The gears of a small steering servo need a cover that also carries the servo on two M2.5 screws, 35.5 mm apart at height 30 in its mid-plane; the worse one sees 70 N across that plane. Heights count from the case's bottom and x from its middle: the 30 × 12 mm case below ends at 25 with 10.34 mm round spigots at x -8.2 and 8.7 that rise to 26.5 and 27.9, gears up to 9.8 mm across at x -3.85 and 2.3 reach 28, a 4.7 mm pinion at x 2.3 and a 9.6 mm wheel at x 8.7 reach 31.1, and 1.5 mm pins at x -3.85 and 2.3, each with a 0.1 mm shim on top of its gears, end at 32.3 and 32.9, the second pushing with 170 N. A 6 × 10 × 2.5 mm bearing at x 8.7 has its top at 33.75 and takes 213 N, a 5 mm shaft leaves upward through it, and four M1.4 × 22 screws at x ±13.6, y ±4.6 must reach down to 8.5; make 1,500 a year, for dusty use.

Bearing and pin seats must line up with the case below, so I mill the cover from 6061-T6 and cut all of them from the open side in one set-up.

The gear room is 10.4 mm wide, which leaves 0.8 mm walls and fits the spigots. Its roof is at 28.15 over the gears and steps up to 31.25 over the pinion, so the first pin gets a seat 4.3 mm deep and the second 1.8 mm.

One 10 mm bore clears the output wheel and holds the bearing, with a shoulder at 33.8 for 0.05 mm of play. That is above the 33.5 mm top face, so a boss 11.6 mm across roofs it. A 5.15 mm hole round the shaft leaves little way in for dust.

Corner notches with floors at 30.5 put the screws' ends at 8.5. The lugs are 1.6 mm thick: 70 N at 2.53 mm, where the blend at the root ends, gives about 72 MPa across their 5.8 mm width, where 6061-T6 yields at 240 MPa or more. The blend is only 0.25 mm, to clear the screw heads: a 5 mm pan head reaches 2.5 mm from the hole's centre, and would ride 0.19 mm up on a blend of 0.8 mm. The 2.9 mm hole lets a screw sit 0.2 mm off centre, where its head would still ride 0.07 mm up, so centre the servo on its screws before tightening them.

The model, in CadQuery:

```python
"""Top cover.

Heights named Z_... count from the bottom of the case; the part's own z = 0 is its open face, at height 25.
"""

import cadquery as cq

LENGTH = 30
THICK = 12
CORNER_R = 1.2
Z_UPPER_SEAM = 25
Z_NOTCH = 30.5
Z_TOP = 33.5
NOTCH_X, NOTCH_Y, NOTCH_R, NOTCH_EDGE_R = 11.75, 3.2, 2.3, 0.45
BOSS_R, BOSS_CHAMFER, Z_BOSS = 5.8, 0.95, 34.6  # the raised roof of the upper bearing
LEAD_IN, BORE_LEAD_IN = 0.2, 0.15
LUG_T, LUG_HOLE, LUG_HOLE_CHAMFER, LUG_ROOT_R, LUG_BLEND_R = 1.6, 2.9, 0.15, 1.3, 0.25  # the blend clears a 5 mm pan head
SIDE_LUG_PITCH, SIDE_LUG_R, Z_SIDE_LUG = 35.5, 2.9, 30
SCREW_X = 13.6
SCREW_Y = 4.6
SCREW_CLEAR = 1.5
SCREW_PLACES = [(sx * SCREW_X, sy * SCREW_Y) for sx, sy in ((-1, -1), (1, -1), (1, 1), (-1, 1))]
MOTOR_X = -8.2
Z_MOTOR_FACE = 22.3
MOTOR_SHAFT_L = 2.3

PINIONS = [(0.3, 7), (0.3, 9), (0.3, 10), (0.3, 10), (0.4, 9)]  # module, teeth
WHEELS = [22, 32, 31, 31, 23]  # teeth
CENTRES = [module * (teeth + wheel_teeth) / 2 for (module, teeth), wheel_teeth in zip(PINIONS, WHEELS)]
PIN_A_X = MOTOR_X + CENTRES[0]
PIN_B_X = PIN_A_X + CENTRES[1]
OUTPUT_X = PIN_B_X + CENTRES[4]
WHEEL_FACE, WHEEL_GAP, Z_FIRST_WHEEL, MOTOR_PINION_L = {1: 0.9, 2: 0.55, 3: 0.75, 4: 1.6, 5: 3}, 0.2, 23.5, 1.4
Z_GEAR = [Z_MOTOR_FACE + MOTOR_SHAFT_L - MOTOR_PINION_L,
          *(Z_FIRST_WHEEL + sum(WHEEL_FACE[k] + WHEEL_GAP for k in range(1, n)) for n in WHEEL_FACE)]
Z_WHEEL_TOP = Z_GEAR[5] + WHEEL_FACE[5]
PINION_L = [MOTOR_PINION_L, Z_GEAR[3] - Z_GEAR[1], Z_GEAR[4] - Z_GEAR[2], Z_GEAR[5] - WHEEL_GAP / 2 - Z_GEAR[3], Z_WHEEL_TOP - Z_GEAR[4]]
PIN_SEAT_D = 1.508
PIN_A_L, PIN_B_L, Z_PIN_A, Z_PIN_B = 10, 12, Z_MOTOR_FACE, 20.9
SHIM_T = 0.1
END_PLAY = 0.05
PIN_END_PLAY = 0.15
Z_STACK_A, Z_STACK_B = Z_GEAR[3] + PINION_L[3], Z_GEAR[4] + PINION_L[4]
Z_LOW_ROOF, Z_HIGH_ROOF = Z_STACK_A + SHIM_T + END_PLAY, Z_STACK_B + SHIM_T + END_PLAY
GEAR_ROOM_R, PINION_ROOM_R, RELIEF_R, Z_RELIEF = 5.2, 2.6, 3.1, 32.3
UPPER_BEARING, Z_UPPER_BEARING, UPPER_LIP_D = (6, 10, 2.5), 31.25, 9.2
Z_NECK = Z_UPPER_BEARING + UPPER_BEARING[2]
Z_UPPER_SEAT = Z_NECK + END_PLAY
NECK_HOLE = 5.15
Z_BEARING_ROOF = Z_UPPER_SEAT + 0.15


def circle_at(part, x, z, diameter):
    """The circular edges of that diameter about (x, 0, z)."""
    return part.edges("%CIRCLE").filter(
        lambda edge: abs(edge.radius() - diameter / 2) < 0.005 and (edge.Center() - cq.Vector(x, 0, z)).Length < 0.005)


def lug_hole_mouths(part):
    """The edges of the mounting holes on the side of the screw heads."""
    return part.edges("%CIRCLE").filter(lambda edge: abs(edge.radius() - LUG_HOLE / 2) < 0.005 and edge.Center().y < 0)


def side_lug():
    """The lug on +X, blended into the end face all round."""
    root = LENGTH / 2 - 0.03  # the blends start just inside the face
    tip = SIDE_LUG_PITCH / 2 + SIDE_LUG_R
    profile = (
        cq.Workplane("XZ", origin=(0, 0, Z_SIDE_LUG - Z_UPPER_SEAM))
        .moveTo(root, -SIDE_LUG_R - LUG_ROOT_R)
        .radiusArc((root + LUG_ROOT_R, -SIDE_LUG_R), LUG_ROOT_R)
        .lineTo(SIDE_LUG_PITCH / 2, -SIDE_LUG_R)
        .threePointArc((tip, 0), (SIDE_LUG_PITCH / 2, SIDE_LUG_R))
        .lineTo(root + LUG_ROOT_R, SIDE_LUG_R)
        .radiusArc((root, SIDE_LUG_R + LUG_ROOT_R), LUG_ROOT_R)
        .close()
        .moveTo(SIDE_LUG_PITCH / 2, 0)
        .circle(LUG_HOLE / 2)
        .extrude(LUG_T / 2 + LUG_BLEND_R + 0.1, both=True)
    )
    plan = (
        cq.Workplane("XY")
        .moveTo(root, -LUG_T / 2 - LUG_BLEND_R)
        .radiusArc((root + LUG_BLEND_R, -LUG_T / 2), LUG_BLEND_R)
        .lineTo(tip + 1, -LUG_T / 2)
        .lineTo(tip + 1, LUG_T / 2)
        .lineTo(root + LUG_BLEND_R, LUG_T / 2)
        .radiusArc((root, LUG_T / 2 + LUG_BLEND_R), LUG_BLEND_R)
        .close()
        .extrude(Z_TOP - Z_UPPER_SEAM)
    )
    return profile.intersect(plan)


def level(z):
    return cq.Workplane("XY", origin=(0, 0, z - Z_UPPER_SEAM))


def bore(x, diameter, z):
    """A round tool from the open face up to height z."""
    return cq.Workplane("XY").moveTo(x, 0).circle(diameter / 2).extrude(z - Z_UPPER_SEAM)


cover = cq.Workplane("XY").rect(LENGTH, THICK).extrude(Z_TOP - Z_UPPER_SEAM).edges("|Z").fillet(CORNER_R)
lug = side_lug()
cover = cover.union(lug).union(lug.rotate((0, 0, 0), (0, 0, 1), 180))
cover = lug_hole_mouths(cover).chamfer(LUG_HOLE_CHAMFER)

# Boss over the upper bearing
boss = level(Z_TOP).moveTo(OUTPUT_X, 0).circle(BOSS_R).extrude(Z_BOSS - Z_TOP).faces(">Z").edges().chamfer(BOSS_CHAMFER)
cover = cover.union(boss)

# Corner notches for the screw heads
crown = (
    level(Z_NOTCH)
    .rect(2 * NOTCH_X, THICK)
    .extrude(Z_BOSS - Z_NOTCH)
    .edges("|Z")
    .fillet(NOTCH_EDGE_R)
    .union(level(Z_NOTCH).rect(SIDE_LUG_PITCH + 2, 2 * NOTCH_Y).extrude(Z_BOSS - Z_NOTCH))
    .edges("|Z")
    .filter(lambda e: abs(abs(e.Center().x) - NOTCH_X) < 0.01 and abs(e.Center().y) < NOTCH_Y + 0.01)
    .fillet(NOTCH_R)
)
notches = level(Z_NOTCH).rect(SIDE_LUG_PITCH, THICK + 2).extrude(Z_BOSS - Z_NOTCH).cut(crown)
cover = cover.cut(notches)

# Gear room
gear_room = (
    cq.Workplane("XY")
    .center((MOTOR_X + OUTPUT_X) / 2, 0)
    .slot2D(OUTPUT_X - MOTOR_X + 2 * GEAR_ROOM_R, 2 * GEAR_ROOM_R)
    .extrude(Z_LOW_ROOF - Z_UPPER_SEAM)
)
cover = cover.cut(gear_room)
cover = cover.newObject(cover.faces("<Z").val().innerWires()).edges().chamfer(LEAD_IN)

# One bore holds the output wheel and, above it, the bearing
for diameter, z in ((UPPER_BEARING[1], Z_UPPER_SEAT), (UPPER_LIP_D, Z_BEARING_ROOF), (NECK_HOLE, Z_BOSS)):
    cover = cover.cut(bore(OUTPUT_X, diameter, z))
cover = circle_at(cover, OUTPUT_X, Z_LOW_ROOF - Z_UPPER_SEAM, UPPER_BEARING[1]).chamfer(BORE_LEAD_IN)

# Room for the final pinion, relief over the motor, and seats for the gear pins
for x, diameter, z in ((PIN_B_X, 2 * PINION_ROOM_R, Z_HIGH_ROOF), (MOTOR_X, 2 * RELIEF_R, Z_RELIEF),
                       (PIN_A_X, PIN_SEAT_D, Z_PIN_A + PIN_A_L + PIN_END_PLAY), (PIN_B_X, PIN_SEAT_D, Z_PIN_B + PIN_B_L + PIN_END_PLAY)):
    cover = cover.cut(bore(x, diameter, z))
for x, z in ((PIN_A_X, Z_LOW_ROOF), (PIN_B_X, Z_HIGH_ROOF)):
    cover = circle_at(cover, x, z - Z_UPPER_SEAM, PIN_SEAT_D).chamfer(LEAD_IN)
cover = cover.cut(cq.Workplane("XY").pushPoints(SCREW_PLACES).circle(SCREW_CLEAR / 2).extrude(Z_BOSS - Z_UPPER_SEAM))

result = cover
```
